This piece joins a gearmotor to an 8 mm upright plate and carries the crank shaft's two bearings, in the tray drive of a sorting robot made 2,000 times a year. The gearbox is 42 mm across, with a pilot of 26 × 2.2 mm and four M4 threads, 9 mm deep, on a 35 mm circle; the bearings are 17 × 26 × 5 mm and start 7.5 and 17.5 mm from the gearbox's face, with ring spacers before and between them. The plate has a 29 mm bore and matching holes for M4 × 30 screws driven from its far side, where the crank turns close by, so this piece may not stand out there; the crank's pin loads the shaft with 131 N, 44 mm from the gearbox's face.

Gearbox pilot and bearings share one diameter, so a single straight 26 mm bore lines up all three. It is turned in one chucking with the gearbox's face, and the nose is turned true to it. The material is 6061 aluminium bar.

The bore ends in a lip of 23.5 mm. Lip, spacers and gearbox pilot then hold the outer rings without a circlip.

The body is 42 mm across, like the gearbox, and 16 mm long. With the 8 mm plate, a 30 mm screw keeps 6 mm of thread in the gearbox. Four 4.3 mm holes let the same screws clamp plate, housing and gearbox together.

The outer bearing takes the most load, 131 × 34/10 = 445 N. It sits inside the nose, so the plate's bore backs it directly. The nose stops 0.2 mm short of the plate's far face and keeps clear of the crank.

The model, in OpenSCAD:

```openscad
// Crank housing. One bore takes the gearbox's pilot and both 6803 bearings; the nose locates it in the upright plate. The gearbox's face is at z = 0, and the nose points to +z.

$fn = 96;
eps = 0.01;

WHEEL_BEARING = [15, 24, 5];  // 6802, from the robot's wheels; only its width is used here, which is the 6803's too
BEARING_AT = [7.5, 17.5];
LEAD_IN = 0.4;
MOTOR_D = 42;
MOTOR_PCD = 35;
PLATE_T = 8;
CRANK_BEARING = [17, 26, 5];
HOUSING_L = 16;
HOUSING_NOSE_D = 29;
HOUSING_LIP_D = 23.5;
HOUSING_HOLE = 4.3;

// Children evenly spaced on a circle.
module ring(diameter, count) {
    for (k = [0 : count - 1])
        rotate([0, 0, 360 * k / count])
            translate([diameter / 2, 0, 0])
                children();
}

// A turned piece, from the radii and lengths of half its section.
module turned(points) {
    rotate_extrude()
        polygon(points);
}

JOURNAL_TO = BEARING_AT[1] + WHEEL_BEARING[2];
HOUSING_TO = HOUSING_L + PLATE_T - 0.2;
NOSE_R = HOUSING_NOSE_D / 2 - 0.01;
HOUSING_BODY = [
    [MOTOR_D / 2 - 0.5, 0],
    [MOTOR_D / 2, 0.5]
];
HOUSING_NOSE = [
    [MOTOR_D / 2, HOUSING_L],
    [NOSE_R, HOUSING_L],
    [NOSE_R, HOUSING_TO - 0.4],
    [NOSE_R - 0.4, HOUSING_TO]
];
HOUSING_BORE = [
    [HOUSING_LIP_D / 2, HOUSING_TO],
    [HOUSING_LIP_D / 2, JOURNAL_TO],
    [CRANK_BEARING[1] / 2, JOURNAL_TO],
    [CRANK_BEARING[1] / 2, LEAD_IN],
    [CRANK_BEARING[1] / 2 + LEAD_IN, 0]
];

module housing() {
    difference() {
        turned(concat(HOUSING_BODY, HOUSING_NOSE, HOUSING_BORE));
        ring(MOTOR_PCD, 4)
            translate([0, 0, -eps])
                cylinder(d = HOUSING_HOLE, h = HOUSING_L + 2 * eps);
    }
}

housing();
```
